Needed: the removable half of the clamp that holds a diamond blade on its spindle. The operator takes it off at every blade change.

- Blade: 400 mm in diameter, 2.4 mm thick at the core, 50 mm bore.
- A 50 mm spigot (49.97 mm) on the fixed half passes through the blade and stands out 9.6 mm beyond it.
- A nut with a 72 mm collar presses from outside.
- Speed 1450 rpm; peak torque 150 N m, carried by friction. The fixed half is keyed to the spindle; this one need not be.
- The blade must cut 90 mm deep, so nothing here may exceed 110 mm in radius.
- A guard passes 30.8 mm from the blade's outer face.
- Water and stone slurry all day.
- 60 a year.

Slurry would rust plain steel and spoil the clamping face, so this is stainless 304. It is turned, with bore and clamping face cut in one chucking so that they stay square to each other.

The diameter is 140 mm, just over a third of the blade's, which supports the thin core and leaves 130 mm of blade below it. Inside 106 mm the face is relieved by 1 mm. Only the outer ring presses, where friction has the longest lever.

To hold 150 N m on the keyed side alone, at a mean radius of 61 mm and a friction of 0.15, the nut must give about 16 kN. Over the ring's 6350 mm² that is 2.5 N/mm².

The 50 mm bore centres on the spigot. At 20 mm thick, the flange clears the guard by about 11 mm. The back tapers to a 76 mm flat, enough for the 72 mm collar.

The part in CadQuery (millimetres):

```python
"""Outer flange."""

import cadquery as cq

BLADE_BORE = 50
FLANGE_D = 140
FLANGE_T = 20


def make_outer_flange():
    return (
        cq.Workplane("XZ")
        .polyline([
            (BLADE_BORE / 2, 1 + 0.5),
            (BLADE_BORE / 2 + 0.5, 1),
            (104 / 2, 1),
            (106 / 2, 0),
            (FLANGE_D / 2 - 0.5, 0),
            (FLANGE_D / 2, 0.5),
            (FLANGE_D / 2, 12),
            (76 / 2, FLANGE_T),
            (BLADE_BORE / 2, FLANGE_T),
        ])
        .close()
        .revolve(360, (0, 0, 0), (0, 1, 0))
    )


result = make_outer_flange()
```
